Design the face with which a gripper hand meets its robot wrist. Wrist face z = 0, hand's axis x = y = 0; the hand's floor lies at z = 6.

From the wrist come 6.35 mm prongs at (9, ±12.7). A recess there, 26 across and 15 deep at (-3.5, 0), is free for the motor's tail, which must be covered. The tail is 20 across with flats 15.4 apart, stands at (-2.5, 0) with tags toward -x, and ends at z = -10.7.

A flat latch, 3 thick, lies next to the floor. Its bar is 35 wide, x 5 to 17, notched round the motor between y = ±9.5, with 3.4 mm arms at its sides back to x = -1 and two 4 mm legs at y = ±8.3 that leave toward +x. It moves 2.1 toward -x against springs 2.4 across and 14 long, at y = ±15.8.

A connector, 12.5 x 30.8, floats 0.4 at (-23.6, 0). The floor takes M2.5 screws at x -23 and 7, y ±21.6, and 2.5 mm pins at (15, -21.6) and (-8, 21.6). 100 a year.

A latch must slide in this plate, and a deep cap must stand on it. I mill both from one block of acetal, which needs no mould and runs well against steel.

The plate is 52.5 x 51 x 6 mm. The latch's pocket is 3.3 mm deep, with 0.25 mm of play at its sides, and leaves 2.7 mm toward the wrist. Its end walls stop the latch, and lanes 2.8 mm wide hold the springs.

The cap is 25.4 mm outside and 22.4 mm inside, so its wall is 1.5 mm. Its end is 1.8 mm thick and clears the motor by 1 mm.

The prongs pass free through 6.8 mm holes with a chamfered mouth, so locating them is left to the hand behind. The connector's window is 13.6 x 32 mm, enough for its float.

Screws and pins at y = 21.6 stand midway between pocket and edge, with 2.5 mm of acetal each way beside the plain holes. The countersinks just touch the chamfer of the plate's edge, so the wall there starts from nothing at the wrist face and is 2 mm thick 1 mm down. That is thin, so the holes are plain clearance or slip holes. Countersinks keep the heads below the wrist face.

CAD program (CadQuery, mm):

```python
"""Back plate. The face that meets the wrist, with the cap over the motor's tail and the latch's pocket."""

import cadquery as cq

CLOSE_HOLE = 2.7
SINK_D = 5.8
PIN_D = 2.5
PIN_SLIP = 2.52
PIN_HOLE_DEPTH = 3.2
LEAD_IN = 0.3
REAM_RUNOUT = 0.6
BODY_X0 = -33
BODY_X1 = 19.5
BODY_X, BODY_L = (BODY_X0 + BODY_X1) / 2, BODY_X1 - BODY_X0
BACK_W, BACK_T, BACK_R, BACK_CHAMFER = 51, 6, 2, 1
BACK_ROW = 21.6  # screws and pins stand midway between the latch's pocket and the edge, in 2.5 of wall
BACK_SCREWS, SOCKET_SCREWS = ([(x, sy * BACK_ROW) for sy in (-1, 1)] for x in (-23, 7))
BACK_PINS = [(15, -BACK_ROW), (-8, BACK_ROW)]
BOSS_X, BOSS_D, BOSS_H = -3.5, 25.4, 13.5
BOSS_BORE, BOSS_FLOOR = 22.4, 1.8
PRONG_X = 9
PRONG_Y = 12.7
PRONG_CLEAR = 6.8
PRONG_LEAD_IN = 0.5
PRONGS = [(PRONG_X, sy * PRONG_Y) for sy in (-1, 1)]
DSUB_X = -23.6
DSUB_WINDOW = (13.6, 32, 1.6)
LEG_Y = 8.3
LEG_W = 4
LEG_OUT = 6.3
LATCH_X0 = 5
LATCH_X1 = 17
LATCH_W = 35
LATCH_ARM_X = -1
LATCH_ARM_W = 3.4
LATCH_TRAVEL = 2.1
LATCH_PLAY = 0.25
LATCH_POCKET, POCKET_R = 3.3, 1.3
SPRING_L = 14
SPRING_LANE = 2.8
SPRING_Y = (LATCH_W - LATCH_ARM_W) / 2
ABOVE = cq.Workplane("XY", origin=(0, 0, BACK_T))
BELOW = cq.Workplane(cq.Plane(origin=(0, 0, 0), xDir=(1, 0, 0), normal=(0, 0, -1)))


def outline(corners):
    """A face from corners (x, y, radius)."""
    points = [c[:2] for c in corners]
    sketch = cq.Sketch().polygon(points + points[:1])
    for x, y, radius in corners:
        if radius:
            sketch.reset().vertices(cq.selectors.NearestToPointSelector((x, y, 0))).fillet(radius)
    return sketch.reset()


def both_sides(corners):
    """The corners of an outline that is symmetric about the x axis, from those of its +y half."""
    return corners + [(x, -y, radius) for x, y, radius in reversed(corners)]


def latch_pocket_outline():
    """The latch's room over its whole travel, with the slots for its legs and the lanes for its springs."""
    out, side, arm = BODY_X1 + LEG_OUT, LATCH_W / 2 + LATCH_PLAY, LATCH_W / 2 - LATCH_ARM_W - LATCH_PLAY
    leg0, leg1 = LEG_Y - LEG_W / 2 - LATCH_PLAY, LEG_Y + LEG_W / 2 + LATCH_PLAY
    stop, arm_end, seat = LATCH_X0 - LATCH_TRAVEL, LATCH_ARM_X - LATCH_TRAVEL - POCKET_R, LATCH_ARM_X - SPRING_L
    lane0, lane1 = SPRING_Y - SPRING_LANE / 2, SPRING_Y + SPRING_LANE / 2
    return outline(both_sides([
        (LATCH_X1, leg0, 0.6), (out, leg0, 0), (out, leg1, 0), (LATCH_X1, leg1, 0.6), (LATCH_X1, side, POCKET_R),
        (arm_end, side, POCKET_R), (arm_end - 3, lane1, 0), (seat, lane1, POCKET_R), (seat, lane0, POCKET_R),
        (arm_end - 3, lane0, 0), (arm_end, arm, POCKET_R), (stop, arm, 0.6), (stop, 10.5, 0), (BOSS_X, 5, 0)]))


boss = (
    cq.Workplane("XY", origin=(BOSS_X, 0, 0))
    .circle(BOSS_D / 2)
    .extrude(-BOSS_H)
    .faces("<Z")
    .edges()
    .chamfer(LEAD_IN)
)
bore = (
    cq.Workplane("XY", origin=(BOSS_X, 0, BOSS_FLOOR - BOSS_H))
    .circle(BOSS_BORE / 2)
    .extrude(BOSS_H + BACK_T)
)
latch_pocket = (
    cq.Workplane("XY", origin=(0, 0, BACK_T))
    .placeSketch(latch_pocket_outline())
    .extrude(-LATCH_POCKET)
)
window_l, window_w, window_r = DSUB_WINDOW
window = (
    cq.Workplane("XY", origin=(DSUB_X, 0, 0))
    .rect(window_l, window_w)
    .extrude(BACK_T)
    .edges("|Z")
    .fillet(window_r)
)

plate = (
    cq.Workplane("XY", origin=(BODY_X, 0, 0))
    .rect(BODY_L, BACK_W)
    .extrude(BACK_T)
    .edges("|Z")
    .fillet(BACK_R)
    .faces("<Z")
    .edges()
    .chamfer(BACK_CHAMFER)
    .union(boss)
    .cut(bore)
    .cut(latch_pocket)
    .cut(window)
)
plate = (
    plate.copyWorkplane(BELOW)
    .pushPoints(PRONGS)
    .cskHole(PRONG_CLEAR, PRONG_CLEAR + 2 * PRONG_LEAD_IN, 90, BACK_T)
)
plate = (
    plate.copyWorkplane(BELOW)
    .pushPoints(BACK_SCREWS + SOCKET_SCREWS)
    .cskHole(CLOSE_HOLE, SINK_D, 90, BACK_T)
)
# blind, reamed holes that the pins slip into
plate = (
    plate.copyWorkplane(ABOVE)
    .pushPoints(BACK_PINS)
    .cskHole(PIN_SLIP, PIN_SLIP + 2 * LEAD_IN, 90, PIN_HOLE_DEPTH)
)
plate = (
    plate.copyWorkplane(ABOVE)
    .pushPoints(BACK_PINS)
    .hole(PIN_D - 0.1, PIN_HOLE_DEPTH + REAM_RUNOUT)
)

result = plate
```
